Between a vacuum pump's process seal and its greased roller bearing lies a room vented to the air, and this part must throw off any drip that creeps along the 50 mm shaft and give the bearing's grease seal a surface to run on. Measured from the bearing's inner ring toward the pump chamber, the seal, made for a 60 mm track, sits at 3 to 11 mm; a wall with a 72 mm opening follows at 11 to 13, then the vented room, 100 mm in bore, at 13 to 20, and the seal sleeve's end face stands at 18. The shaft nut clamps bearing ring, this part and sleeve together at 3,500 rpm; damp air and traces of solvent reach it, and 100 are needed a year.

One turned piece does both jobs: an 18 mm long hub as the seal's track and a thin disc as the thrower. The hub fills the distance from bearing to sleeve, so the nut's clamping force passes straight through it. Both end faces are ground, because a slanting face would bend the shaft.

The disc is 78 mm across and 3 mm thick. It covers the 72 mm opening by 3 mm all round, so a drip leaves its rim outside the opening. It has 2 mm of air on each side and 11 mm to the room's wall.

The 60 mm track runs at 11 m/s under a rubber lip. Stainless 420, hardened to 52 HRC and ground, resists both wear and damp. The bevel at the hub's free end goes down only to 59 mm, and the relaxed lips can be smaller than that: a seal of this size wants a lead-in from about 56 mm. So the seal must go on over a mounting cone that rises from 56 to 60 mm, slid along the shaft against the hub and taken off before the bearing is fitted. The 50.04 mm bore slides on the shaft.

The part in build123d (millimetres):

```python
"""Slinger. Its hub is the grease seal's track.

z = 0 is the disc's face against the sleeve; z rises to the bearing's inner ring at z = 18.
"""

from build123d import *

UP = (0, 0, 1)
FAR = (0, 1, 0)
REAR = (1, 0, 0)
CUT = Mode.SUBTRACT
SLIP = 0.04
LEAD_IN, EDGE = 1, 0.5  # chamfers where a fit begins, and on other machined edges
JOURNAL_D = 50
SLEEVE_D = 60
SLINGER_D, SLINGER_T, SLINGER_L = 78, 3, 18


def at(origin, way=UP, turn=0):
    """A place whose z points along way, turned about it."""
    across = FAR if abs(way[0]) > 0.5 else REAR
    return Plane(origin, x_dir=across, z_dir=way).location * Rot(0, 0, turn)


def rounds(places, way, d, length, mode=Mode.ADD):
    with Locations(*[at(place, way) for place in places]):
        Cylinder(d / 2, length, align=(Align.CENTER, Align.CENTER, Align.MIN), mode=mode)


def disc(d, z0, z1, mode=Mode.ADD):
    rounds([(0, 0, z0)], UP, d, z1 - z0, mode)


def outline(*corners):
    """A polygon; a third number rounds that corner."""
    with BuildSketch() as sketch:
        with BuildLine():
            Polyline(*[corner[:2] for corner in corners], close=True)
        make_face()
        for u, v, radius in (corner for corner in corners if len(corner) == 3):
            fillet(sketch.vertices().sort_by_distance((u, v, 0))[0], radius)
    return sketch.sketch


def turned(*corners, mode=Mode.ADD):
    """A profile in r and z, revolved about z."""
    revolve(Plane.XZ * outline(*corners), Axis.Z, mode=mode)


def edges_at(part, axis, value):
    """The edges that lie in one plane across an axis (0, 1 or 2)."""
    return ShapeList(e for e in part.edges() if all(abs(tuple(e @ t)[axis] - value) < 1e-4 for t in (0, 0.3, 0.7)))


r = SLEEVE_D / 2
with BuildPart() as slinger:
    turned((0, 0), (SLINGER_D / 2, 0), (SLINGER_D / 2, SLINGER_T), (r + 1, SLINGER_T, EDGE), (r + 1, SLINGER_T + 1), (r, SLINGER_T + 2),
           (r, SLINGER_L - LEAD_IN), (r - EDGE, SLINGER_L), (0, SLINGER_L))
    disc(JOURNAL_D + SLIP, 0, SLINGER_L, CUT)
    chamfer(edges_at(slinger, 2, 0), EDGE)

result = slinger.part
```
